- Carries two circuit boards in a robot joint: encoder below, motor driver above. 1,500 a year.
- Datum: rim of the housing it sits on, bore 48 mm; four M2 threads on a 52 circle at 37.5°, 117.5°, 197.5°, 317.5°.
- Encoder board: top at −1.3, 47.4 across; three M2 screws from below on 42, at 30°, 150°, 270°.
- Driver board: underside at 4; four M2 screws from above on 50.6, at 20°, 106°, 233°, 307°.
- Cover: 57 bore around the part; its inner ledge lies at 1.2, but only beside its screws; between them it is cut back to 28.4 from the axis. Its M2 screws pass on 53 at 50°, 130°, 210°, 330°.
- Leads rise at 0°, 90° and 270°, 25.7 from the axis. At 0° and 90°, sockets 4 wide hang from the driver down to 1.1.
- The middle 35 mm stays free for components.

The encoder needs a board that sits centred and level, so I make one metal ring locate both boards. A 47.97 mm pilot enters the housing bore, and its lower face, 1.3 mm down, carries the encoder board. Turning pilot and faces together keeps that board square to the axis.

The driver needs support 4 mm up, but the cover's ledge allows only 1.2 mm beside the cover's screws. So the blank is turned with a rim 4 mm high, and the mill clears it down to 1.2 mm, leaving four posts of 4.6 mm where the ledge is cut back. There are no loose standoffs to fit. The material is 6061, anodised.

The 37 mm bore keeps the middle free. Three rounded notches, 8 mm wide, let the leads up. At 0° and 90° the ring is cut down to 0.3 mm, because the sockets would otherwise touch it; they now clear it by 0.8 mm. The cover's screws pass in open slots at the edge.

The model, in build123d:

```python
"""Encoder seat."""

import math
from build123d import *

EDGE = 0.3
SLIP = 0.03
M2 = 2
CLOSE_D = 2.2
COVER_PCD = 53
COVER_ANGLES = (50, 130, 210, 330)
SEAT_PCD, SEAT_ANGLES = 52, [a - 12.5 for a in COVER_ANGLES]
POST_PCD, POST_ANGLES, POST_D = 50.6, (20, 106, 233, 307), 4.6
SENSOR_PCD, SENSOR_ANGLES = 42, range(30, 360, 120)
MIDDLE_BORE = 48
PHASE_ANGLE, THERMISTOR_ANGLE, BRAKE_LEAD_ANGLE = 270, 90, 0
SEAT_D = 56.4
SEAT_BORE = 37
SEAT_T = 1.2
SEAT_PILOT_H = 1.3
SEAT_H = 4
NOTCH_R, NOTCH_W, NOTCH_CORNER = 23.2, 8, 1.6
SCREW_NOTCH_W = 3  # the cover screws pass the seat's rim in open notches
SIGNAL_ANGLES, SOCKET_FLOOR = (BRAKE_LEAD_ANGLE, THERMISTOR_ANGLE), 0.3  # the seat is cut down under these two sockets
LEAD_ANGLES = (PHASE_ANGLE, *SIGNAL_ANGLES)
ENCODER_SEAT = [
    (MIDDLE_BORE - SLIP, -SEAT_PILOT_H, EDGE), (MIDDLE_BORE - SLIP, 0), (SEAT_D, 0), (SEAT_D, SEAT_T),
    (SEAT_BORE, SEAT_T), (SEAT_BORE, -SEAT_PILOT_H, EDGE)]


def polar(r, angle):
    return r * math.cos(math.radians(angle)), r * math.sin(math.radians(angle))


def on_circle(d, angles, z=0):
    return [(*polar(d / 2, a), z) for a in angles]


def chamfered(section):
    """The corners of a section as (radius, height), with its chamfers cut."""
    points, out = [Vector(p[0] / 2, p[1]) for p in section], []
    for k, (corner, at) in enumerate(zip(section, points)):
        if len(corner) == 3:
            out += [at + (points[j % len(points)] - at).normalized() * corner[2] for j in (k - 1, k + 1)]
        else:
            out.append(at)
    return [(p.X, p.Y) for p in out]


def half_section(section):
    with BuildSketch(Plane.XZ) as sketch:
        Polygon(*chamfered(section), align=None)
    return sketch.sketch


def circles(d, places, z=0):
    with BuildSketch(Plane.XY.offset(z)) as sketch:
        with Locations(*[p[:2] for p in places]):
            Circle(d / 2)
    return sketch.sketch


def lead_notches(z=0):
    with BuildSketch(Plane.XY.offset(z)) as notches:
        for angle in LEAD_ANGLES:
            with PolarLocations(NOTCH_R + NOTCH_W / 2, 1, angle):
                RectangleRounded(NOTCH_W, NOTCH_W, NOTCH_CORNER)
    return notches.sketch


def screw_notches(angles):
    with BuildSketch() as notches:
        for angle in angles:
            with PolarLocations((COVER_PCD + SCREW_NOTCH_W) / 2, 1, angle):
                SlotCenterToCenter(SCREW_NOTCH_W, SCREW_NOTCH_W)
    return notches.sketch


posts = on_circle(POST_PCD, POST_ANGLES)
with BuildPart() as seat:
    revolve(half_section(ENCODER_SEAT), Axis.Z)
    extrude(circles(POST_D, posts, SEAT_T), SEAT_H - SEAT_T)
    extrude(circles(M2, posts), SEAT_H, mode=Mode.SUBTRACT)
    extrude(lead_notches(-SEAT_PILOT_H), SEAT_PILOT_H + SEAT_T, mode=Mode.SUBTRACT)
    extrude(screw_notches(COVER_ANGLES), SEAT_T, mode=Mode.SUBTRACT)
    with Locations(*[Location((0, 0, SOCKET_FLOOR), a) for a in SIGNAL_ANGLES]):
        Box(SEAT_D / 2, NOTCH_W, SEAT_T, align=(Align.MIN, Align.CENTER, Align.MIN), mode=Mode.SUBTRACT)
    with Locations(*on_circle(SENSOR_PCD, SENSOR_ANGLES)):
        Hole(M2 / 2)
    with Locations(*on_circle(SEAT_PCD, SEAT_ANGLES)):
        Hole(CLOSE_D / 2)

result = seat.part
```
